A sensor reads a motor's angle from a small magnet that turns with the rotor. Your part joins the two.

Take the rotor's end face as zero. In its centre is a recess 6.1 mm in diameter and 1.5 mm deep. The magnet is a disc of 6 x 2.5 mm, magnetised across its diameter, and its upper face must be at 6 mm, on the axis. The sensor's board is at 8 mm. The rotor is steel and would draw off the magnet's field, so keep at least 3 mm between them. Speed is up to 9,100 rpm in either direction, with no outside load. Room: 12 mm in diameter. Quantity: 400 a year.

The carrier has to be non-magnetic, light and true to the axis, so I turn it from aluminium.

A 6 mm spigot, 1.4 mm long, drops into the rotor's recess. It stops 0.1 mm short of the bottom, so the 9 mm shoulder seats on the rotor's face and sets the height. The magnet's floor is at 3.5 mm: with 2.5 mm of magnet that gives the 6 mm asked for, and it keeps the steel 3.5 mm away.

The magnet sits in a cup 6.05 mm across and 1.5 mm deep. The cup centres it, and the upper 1 mm stands free toward the sensor. The wall around it is about 1.5 mm thick. Both joints are bonded, since there is no load beyond the parts' own spin and no room for screws.

The model, in FreeCAD:

```python
"""Magnet carrier. Keeps the encoder's magnet clear of the steel rotor."""

import FreeCAD as App
import Part
from FreeCAD import Vector

SLIP = 0.05
GAP = 0.1
ENCODER_MAGNET = (6, 2.5)
MAGNET_SUNK = 1.5
MAGNET_LIFT = 3.5
CARRIER_D = 9


def section(corners):
    """The half section (r, z) of a turned piece."""
    points = [Vector(r, 0, z) for r, z in corners]
    return Part.Face(Part.makePolygon(points + points[:1]))


def carrier_outside():
    spigot, r = ENCODER_MAGNET[0] / 2, CARRIER_D / 2
    return [(spigot - 0.3, -MAGNET_SUNK + GAP), (spigot, 0.3 - MAGNET_SUNK + GAP), (spigot, 0), (r, 0), (r, MAGNET_LIFT + MAGNET_SUNK)]


cup, (_, foot), (_, top) = (ENCODER_MAGNET[0] + SLIP) / 2, carrier_outside()[0], carrier_outside()[-1]
carrier = section([(0, foot), *carrier_outside(), (cup, top), (cup, MAGNET_LIFT), (0, MAGNET_LIFT)]).revolve(Vector(0, 0, 0), Vector(0, 0, 1), 360)

result = carrier
Part.show(result)
```
